Design the pin on which one arm of a pool robot's handle turns. Positions run outward from the face of a self-locking M6 insert, 12 mm deep and 8 across, in the robot's frame.

The side cover fills 0 to 5.5 and has an 8.2 mm hole. The arm's hub floor lies from 6 to 9, with a bore of 8.5. It swings about 96° each way, and may also stand 6.7° askew on the pin. The middle of its floor then lies at 6.2, as the cover is 1.3 mm lower at the holes used for this. The pin is fitted and removed from outside through a 13 mm opening. Owners move it between holes to change the steering, so it should need only a common key.

Worst load: the full robot lifted by one end of its handle, 200 N across the pin at the middle of the hub floor. Salt and chlorinated water. We need 40,000 a year.

A shouldered screw does the job: the shoulder seats on the insert, so tightening it never pinches the hub.

The load acts 7.5 mm from the insert's face. The first turn that holds lies 2 mm deeper, under a neck, so the moment there is 1,900 N·mm. On the neck, 4.7 mm across, that is 186 MPa. Stainless steel 316 bears this, as it yields at 205 MPa even when soft, and it suits salt water.

The shank is 8 mm across and 9.3 long, which leaves 0.3 mm under the head. In a bore of 8.5 through a 3 mm floor it still passes at 6.7°: 8.5 cos 6.7° − 3 sin 6.7° is 8.09 mm. The floor's outer face then crosses the pin's axis at 7.7 and rises 0.7 mm toward the head's rim, which leaves 0.9 mm there.

The head is 12 mm across, to pass the opening, and 4 high, with a 5 mm hexagon socket. Neck and thread are 9 mm long together, within the insert's 12.

At this number the pin is headed from wire, the neck turned and the thread rolled, which wastes almost no steel.

The neck is there because rolling leaves the last turn or two unfinished beside a shoulder. They would jam in the insert and stop the shoulder 1 to 2 mm short of it. The neck is 2 mm long and slightly thinner than the thread's root, and its corners are rounded, as it bends most there. 7 mm of thread remain, which is enough for M6.

CAD program (CadQuery, mm):

```python
"""Pivot pin. The origin is under the head"""

import math

import cadquery as cq

WALL = 2.5
RUN = 0.3  # play between the hub's floor and the pin's head
CHAMFER = 0.5
RECESS_X = 184
SEAT_X = 187
INSERT_X = RECESS_X - WALL
ARM_HUB_X = SEAT_X + 0.5
ARM_HUB_T = 3
PIN_D = 8
PIN_HEAD_D = 12
PIN_HEAD_H = 4
PIN_THREAD_D = 6
PIN_THREAD_L = 9  # with the neck
PIN_NECK_D, PIN_NECK_L, PIN_NECK_R = 4.7, 2, 0.4  # keeps the rolled thread's unfinished turns off the shoulder
PIN_KEY = 5
PIN_HEAD_X = ARM_HUB_X + ARM_HUB_T + RUN

PIN_SHANK_L = PIN_HEAD_X - INSERT_X

tip, r, thread, head = -PIN_SHANK_L - PIN_THREAD_L, PIN_D / 2, PIN_THREAD_D / 2, PIN_HEAD_D / 2
neck, neck_end = PIN_NECK_D / 2, -PIN_SHANK_L - PIN_NECK_L

pin = (
    cq.Workplane("XZ")
    .moveTo(0, tip)
    .lineTo(thread - CHAMFER, tip)
    .lineTo(thread, tip + CHAMFER)
    .lineTo(thread, neck_end)
    .lineTo(neck + PIN_NECK_R, neck_end)
    .tangentArcPoint((neck, neck_end + PIN_NECK_R), relative=False)
    .lineTo(neck, -PIN_SHANK_L - PIN_NECK_R)
    .tangentArcPoint((neck + PIN_NECK_R, -PIN_SHANK_L), relative=False)
    .lineTo(r - 0.3, -PIN_SHANK_L)
    .lineTo(r, 0.3 - PIN_SHANK_L)
    .lineTo(r, 0)
    .lineTo(head, 0)
    .lineTo(head, PIN_HEAD_H - CHAMFER)
    .lineTo(head - CHAMFER, PIN_HEAD_H)
    .lineTo(0, PIN_HEAD_H)
    .close()
    .revolve(360, (0, 0), (0, 1))
)
key = (
    cq.Workplane("XY", origin=(0, 0, PIN_HEAD_H))
    .polygon(6, PIN_KEY / math.cos(math.pi / 6))
    .extrude(-3)
)

result = pin.cut(key)
```
